The upper body of a delivery robot stands on its wheeled base on four of these, at the corners of a rectangle 256 mm wide and 176 mm deep. Each spans the 89 mm from a 4 mm steel deck to a 5 mm aluminium floor, centred on a 9 mm hole in either plate, and passes through a 22 mm hole in a cover between them. A laser scanner looks out through the same gap, so the part should hide little, and the upper body must come off from below. Together the four carry about 40 kg and a horizontal push of 100 N applied 750 mm above the upper floor. The robot works indoors, and 8,000 are needed a year.

The push gives 100 N × 844 mm = 84 N m at the deck. Over 176 mm and two posts that is 240 N each, plus 100 N of weight.

A plain round rod does this and looks equally narrow from every side. It is turned from free-cutting bright bar, which suits a part that is only faced, chamfered and tapped, and then zinc-plated.

Each end has an M8 thread 18 mm deep, so either plate can be released alone. At the tapped end, axial load and bending together stay near 3 MPa, so strength doesn't set the diameter. I choose 20 mm for a broad seat round the 9 mm holes, which keeps the post square on thin plate, and it still passes the 22 mm hole with 1 mm all round. The 0.5 mm chamfers keep burrs off the seats.

CAD program (OpenSCAD, mm):

```openscad
// Standoff.

$fn = 96;

PLATE_T = 4;
DECK_Z = 152;
DECK_TOP = DECK_Z + PLATE_T;
STANDOFF_D = 20;
FLOOR_Z = 245;

eps = 0.01;

// A chamfered rod, tapped at both ends.
module tapped_rod(diameter, length, thread, depth, edge = 0.5) {
    r = diameter / 2;
    difference() {
        rotate_extrude()
            polygon([
                [0, 0],
                [r - edge, 0],
                [r, edge],
                [r, length - edge],
                [r - edge, length],
                [0, length]
            ]);
        translate([0, 0, -eps])
            cylinder(d = thread, h = depth + eps);
        translate([0, 0, length - depth])
            cylinder(d = thread, h = depth + eps);
    }
}

tapped_rod(STANDOFF_D, FLOOR_Z - DECK_TOP, 8, 18);
```
